- Closes the right end of a floating brush head and draws it along behind a cross shaft.
- Datum: floor under the robot's centre; x right, y forward, z up, mm.
- Front: a bush of 14 outside diameter on the shaft at y 85, z 80.
- Rear: the end face of the brush hood at x 171, with M5 threads at (y -120, z 52) and (-57, 17).
- The brush, 54 mm across at work, is drawn out to the right on the axis y -93, z 27. Its end cap has a 55.6 mm spigot and an M4 thumb screw at y -131, z 27.
- M6 shoulder screws carry a floor wheel at (-32.5, 18) and a lifting pin at (-95, 78).
- In the way: a wheel arm outside x 150 from y -14 forward, and a cable plug inside it that reaches up to z 77. The chassis flange is at x 176.
- The head swings 5 degrees up, where this part must stop against the chassis underside at z 110.
- Pull: 40 N. 4,000 a year.

The hood's end lies at x 171, but a wheel arm blocks the straight way forward. So the part is a 3 mm steel plate with two bends. It steps in 31 mm behind the wheel arm and runs on at x 140 to 143.

There it is a 17 mm high strip from z 80 to 97, which passes over the cable plug. The step makes 40 N x 31 mm = 1.24 N m, and on 17 x 3² / 6 = 25.5 mm³ that is 49 MPa, well within DC01.

A 56 mm hole lets the brush out and centres the cap's spigot. The thumb screw's thread is cut in the plate itself. A raised land on the top edge lies parallel to the chassis when the head is 5 degrees up, so it stops on a face and not on a corner.

Laser cutting suits the outline. The bush seat and thread are finished in a jig after bending, and both are masked when the part is powder coated: a coat of 0.08 mm would narrow the seat by 0.16 mm and clog the thread.

The model, in CadQuery:

```python
"""Lift arm."""

import math
import cadquery as cq

SHEET = 2  # sheet metal
CLEAR = {3: 3.4, 4: 4.5, 5: 5.5, 6: 6.6, 8: 9}  # clearance holes
PAN_Z = 112  # top of the chassis pan
SWING_Y = 85
SWING_Z = 80
BUSH_D = 14
HEAD_RANGE, HEAD_WHEEL, HEAD_WHEEL_Y = (-1.2, 5), (36, 11.6), -32.5
JOG_Y, DRAW_X, DRAW_Z = -19, 141.5, (80, 97)  # its arms step in past the swing arms, and pass over the axles' plugs
BRUSH_Y, BRUSH_D = -93, 54
BRUSH_Z = BRUSH_D / 2
HOOD_X = (-157, 171)
ARM_T = 3
HOOD_PORTS = [(BRUSH_Y - 27, BRUSH_Z + 25), (BRUSH_Y + 36, BRUSH_Z - 10)]
CAP_HOLE = 56
CAP_SCREW = (BRUSH_Y - 38, BRUSH_Z)
LIFT_PIN = (-95, 78)


def rounded(plane, corners):
    """A closed outline through (x, y, radius), counter-clockwise."""
    outline = cq.Workplane(plane)
    for i, (x, y, radius) in enumerate(corners):
        tip = cq.Vector(x, y)
        u = (tip - cq.Vector(*corners[i - 1][:2])).normalized()
        v = (cq.Vector(*corners[(i + 1) % len(corners)][:2]) - tip).normalized()
        half = u.getAngle(v) / 2
        run = radius * math.tan(half)
        start, end = tip - u * run, tip + v * run
        outline = outline.lineTo(start.x, start.y) if i else outline.moveTo(start.x, start.y)
        if radius:
            middle = tip + (v - u).normalized() * (radius / math.cos(half) - radius)
            outline = outline.threePointArc((middle.x, middle.y), (end.x, end.y))
    return outline.close()


def swung(y, z, about, degrees):
    """Where a point of the side view comes to lie when it turns about an axis along x."""
    a = math.radians(degrees)
    dy, dz = y - about[0], z - about[1]
    return about[0] + dy * math.cos(a) - dz * math.sin(a), about[1] + dy * math.sin(a) + dz * math.cos(a)


SHOULDER_HOLE = 6.2  # the shoulder of an M6 shoulder screw seats round it
HEAD_WHEEL_AT = (HEAD_WHEEL_Y, HEAD_WHEEL[0] / 2)

x0, x1 = HOOD_X[1], HOOD_X[1] + ARM_T
draw0, draw1 = DRAW_X - ARM_T / 2, DRAW_X + ARM_T / 2
jog0, jog1 = JOG_Y - ARM_T / 2, JOG_Y + ARM_T / 2

# The section of the sheet, bent square twice
section = [
    (x1, -150, 0), (x1, jog1, 2 * ARM_T), (draw1, jog1, ARM_T), (draw1, 110, 0),
    (draw0, 110, 0), (draw0, jog0, 2 * ARM_T), (x0, jog0, ARM_T), (x0, -150, 0),
]

# The side view. A land on top meets the pan when the head is right up.
(low, high), front = DRAW_Z, JOG_Y - 5
land = [(*swung(y, PAN_Z - SHEET, (SWING_Y, SWING_Z), HEAD_RANGE[1]), 3) for y in (-34, -50)]
outline = [
    (BRUSH_Y - 46, 5, 6), (front - 14, 5, 10), (front, 12, 4), (front, 62, 6), (front - 3, low, 2.5),
    (14, low, 20), (SWING_Y + 13, SWING_Z - 16, 12), (SWING_Y + 13, SWING_Z + 13, 12),
    (14, high, 20), (front - 4, high, 3), *land, (BRUSH_Y - 15, 88, 10), (BRUSH_Y - 46, 45, 10),
]

holes = (
    cq.Workplane("YZ")
    .pushPoints([(SWING_Y, SWING_Z)]).circle(BUSH_D / 2)
    .pushPoints(HOOD_PORTS).circle(CLEAR[5] / 2)
    .pushPoints([HEAD_WHEEL_AT, LIFT_PIN]).circle(SHOULDER_HOLE / 2)
    .pushPoints([(BRUSH_Y, BRUSH_Z)]).circle(CAP_HOLE / 2)
    .pushPoints([CAP_SCREW]).circle(4 / 2)
    .extrude(200)
)

result = (
    rounded("XY", section).extrude(PAN_Z)
    .intersect(rounded("YZ", outline).extrude(200))
    .cut(holes)
)
```
